A robot arm stands on a steel shelf by this part. Datum is the arm's axis at the shelf's top. The shelf has four M8 threads on a 162 mm circle and two 6 mm pins opposite each other on the same circle, 12 degrees from two of the threads. Seen from above and counted anticlockwise from the rear, the threads begin at 45 degrees and the pins at 33. The first joint enters from above with a 125 mm spigot, 16 mm long, whose end rests 40 mm above the shelf. It takes eight radial M5 screws. Its 150 mm body, which turns, begins 56.8 mm above the shelf and overhangs, and the M8 screws must still be reachable. A cable socket with an M20 thread and a 25 mm collar points to the rear, 20 mm up, and its wires go to the axis. The arm tips with 265 N m and twists with 330 N m. Overspray settles on it. We build 100 a year.

Nearly every surface here is round about one axis, so I turn it from 6061-T6, then drill the holes and mill the scallops, the slot and the spot face. The base is 182 mm across and tapers to 146 at the top. A 112 mm bore leaves the middle open for wires.

The 125 mm seat has a 10.5 mm wall, enough to countersink eight M5 screws. At 330 N m each carries 330 / (8 x 0.0625) = 660 N in shear.

The M8 screws clamp a 10 mm thick seat. Scallops of 14.5 mm let their heads slide in sideways under the joint, and a key passes outside its 75 mm radius. Tipping over the foot's edge adds about 1 kN to the most loaded screw, small for M8.

One pin gets a round hole. The other gets a slot 9 mm long toward the first, so small errors in their spacing can't jam the foot. A flat 28 mm spot face seats the cable socket's collar.

The part in build123d (millimetres):

```python
"""Arm foot."""

import math
from dataclasses import dataclass
from build123d import *

FOOT_D, FOOT_TOP_D, FOOT_H, FOOT_PCD, FOOT_PIN, FOOT_PIN_ANGLE = 182, 146, 56, 162, 6, 33
FOOT_SEAT, FOOT_SCALLOP, FOOT_PIN_RECESS = 10, 14.5, 10
RING_SCREWS = 8


@dataclass(frozen=True)
class Socket:
    """A bore that takes a spigot, and the ring of countersunk screws through its wall."""

    outer: float
    d: float
    depth: float
    screw: int
    length: int
    used: range = range(RING_SCREWS)


FOOT_SOCKET = Socket(FOOT_TOP_D, 125, 16, 5, 20)
CLEAR = {3: 3.4, 4: 4.5, 5: 5.5, 6: 6.6, 8: 9, 10: 11, 12: 13.5}  # ISO 273 medium
CUT = Mode.SUBTRACT
ACROSS = Plane.YZ
FLAT = Plane.XY


def circle_of(pcd, count, start=0):
    return [(pcd / 2 * math.cos(a), pcd / 2 * math.sin(a)) for a in (math.radians(start + 360 * k / count) for k in range(count))]


def boss(d, low, high, points=((0, 0),), plane=FLAT, mode=Mode.ADD):
    with Locations(*[plane.location * Pos(u, v, (low + high) / 2) for u, v in points]):
        Cylinder(d / 2, abs(high - low), mode=mode)


def bore(d, low, high, points=((0, 0),), plane=FLAT):
    boss(d, low, high, points, plane, CUT)


def outline(points, radius=0):
    with BuildSketch() as sketch:
        Polygon(*points, align=None)
        if radius:
            fillet(sketch.vertices(), radius)
    return sketch.sketch


def slots(length, width, points, angle=0):
    with BuildSketch() as sketch:
        with Locations(*points):
            SlotOverall(length, width, rotation=angle)
    return sketch.sketch


def pad(sketch, low, high, plane=FLAT, mode=Mode.ADD):
    extrude(plane.offset(min(low, high)) * sketch, abs(high - low), dir=plane.z_dir, mode=mode)


def turn(profile, mode=Mode.ADD, plane=FLAT):
    """Revolves (radius, height) points about the plane's normal."""
    revolve(plane.location * (Plane.XZ * outline(profile)), Axis(plane.origin, plane.z_dir), mode=mode)


def radial_planes(z, count=RING_SCREWS):
    """Planes round the z axis at that height, each looking outward."""
    return [Plane((0, 0, z), (0, 0, 1), (u, v, 0)) for u, v in circle_of(2, count, 180 / count)]


def socket_screws(socket):
    """Where the heads of a socket's screws lie; the socket's mouth is at z = 0 and looks along +z."""
    return [radial_planes(-socket.depth / 2)[k].offset(socket.outer / 2 - 0.3).location for k in socket.used]


def cut_socket(socket, mouth):
    r, clear, head = socket.d / 2, CLEAR[socket.screw] / 2, 1.12 * socket.screw
    turn([(0, -socket.depth), (r, -socket.depth), (r, -0.5), (r + 0.5, 0), (0, 0)], CUT, Plane(mouth))
    for place in socket_screws(socket):
        turn([(0, r - socket.outer / 2 - 1), (clear, r - socket.outer / 2 - 1), (clear, clear - head), (head + 2, 2), (0, 2)], CUT, Plane(mouth * place))


FOOT_BOLTS, FOOT_PINS = circle_of(FOOT_PCD, 4, 45), circle_of(FOOT_PCD, 2, FOOT_PIN_ANGLE)
FOOT_BORE, FOOT_SLOT, FOOT_INLET_Z, FOOT_INLET_X, FOOT_INLET_D = 112, 9, 20, 76, 28

with BuildPart() as part:
    turn([(FOOT_BORE / 2, 0), (FOOT_D / 2, 0), (FOOT_D / 2, 4), (FOOT_TOP_D / 2, FOOT_H - 15), (FOOT_TOP_D / 2, FOOT_H), (FOOT_BORE / 2, FOOT_H)])
    cut_socket(FOOT_SOCKET, Pos(0, 0, FOOT_H))
    bore(CLEAR[8], 0, FOOT_SEAT, FOOT_BOLTS)
    bore(FOOT_SCALLOP, FOOT_SEAT, FOOT_H, FOOT_BOLTS)
    bore(FOOT_PIN_RECESS, FOOT_SEAT, FOOT_H, FOOT_PINS)
    bore(FOOT_PIN, 0, FOOT_SEAT, FOOT_PINS[1:])
    pad(slots(FOOT_SLOT, FOOT_PIN, FOOT_PINS[:1], FOOT_PIN_ANGLE), 0, FOOT_SEAT, mode=CUT)
    bore(20, 0, FOOT_D, [(0, FOOT_INLET_Z)], ACROSS)
    bore(FOOT_INLET_D, FOOT_INLET_X, FOOT_D, [(0, FOOT_INLET_Z)], ACROSS)

result = part.part
```
